Each of these holds one magnetic switch, 15.9 to 16.4 mm long, on a round barrel, and can be turned to any angle and locked. From the barrel's flange as datum, the barrel tapers from 18 mm across to 17.7 mm at 15.5 mm; a 4 mm slot follows, then an end cover, 17.7 mm across from 19.5 mm and 18.6 mm across from 22 mm on. A steel block under the slot has an M2.5 thread 18 mm from the datum and pulls with 200 N. The switch's middle should lie about 12 mm from the datum, in either flank as the user likes. Its front end is gripped by a sliding block with two 45 degree ribs, 1.5 mm wide and 6.2 mm apart, drawn up by an M2.5 screw 4.3 mm from the datum. Nothing may stand more than 22 mm from the axis. Quantity: 6,000 a year, indoors.

Undercut seats, ramps and a saddle in one small piece call for injection moulding, here in PBT-GF30.

The carrier is 24.5 mm long and 11.6 mm wide, and its top is 15.2 mm from the axis. Both flanks lean in under the top and are recessed 1 mm, so a switch fits on the left or the right. A fixed jaw, 0.9 mm high, stands square to the switch's rear end. The front half is left open for the sliding block. Two grooves in its roof, 0.2 mm wider than the block's ribs, have the matching 45 degree ramps.

The underside follows the barrel and the end cover's 17.7 mm rim, so the 200 N pull presses it on firmly at any angle, on both sides of the slot. It steps up to clear the cover's 18.6 mm part by 0.5 mm. The locking screw's head is sunk 2.3 mm, and the thick end round it is cored on both sides against sink marks.

CAD program (CadQuery, mm):

```python
"""Switch carrier. Rides on the barrel and takes one switch, in its left or its right flank.

x runs rearward along the barrel's axis, from 0.1 mm behind the flange; z runs outward from the axis.
"""

from math import radians, tan
import cadquery as cq

EDGE = 0.3
MOULD_PLAY = 0.2
DRAFT = 0.6
CLEARANCE = {2: 2.4, 2.5: 2.9, 3: 3.3}
BASE_T = 3.9
BASE_GAP = 0.1
BARREL_D = 18
BARREL_END = 19.4
GROOVE_W = 4
RING_L = 2.5
COVER_D = 18.6
COVER_GAP = 0.5
CARRIER_L, CARRIER_W, CARRIER_TOP, CARRIER_WAIST, CARRIER_SLANT = 24.5, 11.6, 15.2, 12.3, 28
CARRIER_FOOT, CARRIER_STEP_L, CARRIER_STEP = 8, 8.4, 0.8
SEAT_FROM, SEAT_TO, SEAT_DEPTH, SEAT_R = 1, 22.6, 1, 0.9
JAW_H = 0.9
JAW_BLEND = 0.5
FIXED_JAW = (19.7, 21.4)
CLAMP_END, CLAMP_GAP, CLAMP_SCREW_X = 11.9, 0.5, 4.2
RAMP_X = 2.2
RIB_SPAN = 6.2
RIB_W = 1.5
RIB_H = 1
CARRIER_M, CARRIER_SCREW_X, WELL_D, WELL_DEPTH = 2.5, 17.9, 6.2, 2.3
CORING_SPAN, CORING_L, CORING_W, CORING_TOP = 7, 2, 4, 11.5
RING_D = BARREL_D - 2 * (BARREL_END - BASE_T) * tan(radians(DRAFT))


def lean(height):
    return height * tan(radians(DRAFT))


def flank_y(z, sunk=0):
    return CARRIER_W / 2 - sunk - (CARRIER_WAIST - z) * tan(radians(CARRIER_SLANT))


def keel(x0, x1, sunk):
    """A length of the carrier's wedge-shaped underside, its flanks sunk by so much."""
    height = CARRIER_WAIST - CARRIER_FOOT
    return (
        cq.Workplane("XY", origin=((x0 + x1) / 2, 0, CARRIER_WAIST))
        .rect(x1 - x0, 2 * flank_y(CARRIER_WAIST, sunk))
        .workplane(offset=-height)
        .rect(x1 - x0 - 2 * lean(height), 2 * flank_y(CARRIER_FOOT, sunk))
        .loft(ruled=True)
    )


def jaw(x0, x1):
    """A ridge across both switch seats, square toward the switch and blended at its back."""
    return keel(x0, x1, SEAT_DEPTH - JAW_H).faces(">X").edges("not |Y").fillet(JAW_BLEND)


def wedge_ribs(play=0):
    """Two guide ribs on the clamp block's back, or with play their grooves in the carrier; their front ends are 45 degree ramps."""
    high, end = RIB_H + play / 2, CLAMP_END - CLAMP_GAP + play
    return (
        cq.Workplane("XZ", origin=(0, RIB_SPAN / 2, CARRIER_WAIST))
        .polyline([(RAMP_X, 0), (end, 0), (end, high), (RAMP_X + high, high)])
        .close()
        .extrude((RIB_W + play) / 2, both=True)
        .mirror("XZ", union=True)
    )


def arch(x0, x1):
    """An opening right across under the carrier's waist, with its upper corners rounded."""
    return (
        cq.Workplane("XZ")
        .polyline([
            (x0 - lean(CARRIER_WAIST), 0),
            (x1 + lean(CARRIER_WAIST), 0),
            (x1, CARRIER_WAIST),
            (x0, CARRIER_WAIST),
        ])
        .close()
        .extrude(CARRIER_W, both=True)
        .edges("|Y and >Z")
        .fillet(SEAT_R)
    )


def saddle():
    """The barrel and the end cover as a carrier meets them."""
    end = BARREL_END - BASE_T - BASE_GAP
    step, over = end + GROOVE_W + RING_L - EDGE, COVER_D + 2 * COVER_GAP
    return (
        cq.Workplane("XY")
        .polyline([
            (-BASE_GAP, 0),
            (-BASE_GAP, BARREL_D / 2),
            (end, RING_D / 2),
            (step, RING_D / 2),
            (step, over / 2),
            (CARRIER_L + 1, over / 2),
            (CARRIER_L + 1, 0),
        ])
        .close()
        .revolve(360, (0, 0, 0), (1, 0, 0))
    )


top = (
    cq.Workplane("XY", origin=(0, 0, CARRIER_WAIST))
    .rect(CARRIER_L, CARRIER_W, centered=(False, True))
    .extrude(CARRIER_TOP - CARRIER_WAIST, taper=DRAFT)
)
step = cq.Workplane("XY", origin=(0, 0, CARRIER_TOP)).box(2 * CARRIER_STEP_L, 2 * CARRIER_W, 2 * CARRIER_STEP)

carrier = (
    keel(0, CARRIER_L, 0)
    .cut(arch(SEAT_FROM, SEAT_TO))
    .union(keel(CLAMP_END + CLAMP_GAP, CARRIER_L - 1, SEAT_DEPTH))
    .union(jaw(*FIXED_JAW))
    .union(top)
    .cut(step)
)
carrier = (
    carrier.edges("|X")
    .filter(lambda e: e.Center().z > CARRIER_WAIST + 1)
    .fillet(0.4)
    .cut(saddle())
)

# Cored on both sides of its screw
coring = (
    cq.Workplane("XY", origin=(CARRIER_SCREW_X, 0, CARRIER_FOOT))
    .rarray(CORING_SPAN, 1, 2, 1)
    .slot2D(CORING_W, CORING_L, 90)
    .extrude(CORING_TOP - CARRIER_FOOT, taper=DRAFT)
)
well = (
    cq.Workplane("XZ", origin=(CARRIER_SCREW_X, 0, CARRIER_TOP))
    .polyline([
        (0, 0),
        (WELL_D / 2 + EDGE, 0),
        (WELL_D / 2, -EDGE),
        (WELL_D / 2, -WELL_DEPTH),
        (0, -WELL_DEPTH),
    ])
    .close()
    .revolve(360, (0, 0, 0), (0, 1, 0))
)

carrier = (
    carrier.cut(coring)
    .cut(well)
    .copyWorkplane(cq.Workplane("XY", origin=(0, 0, CARRIER_TOP)))
    .pushPoints([(CARRIER_SCREW_X, 0), (CLAMP_SCREW_X, 0)])
    .hole(CLEARANCE[CARRIER_M])
    .cut(wedge_ribs(MOULD_PLAY))
)

result = carrier
```
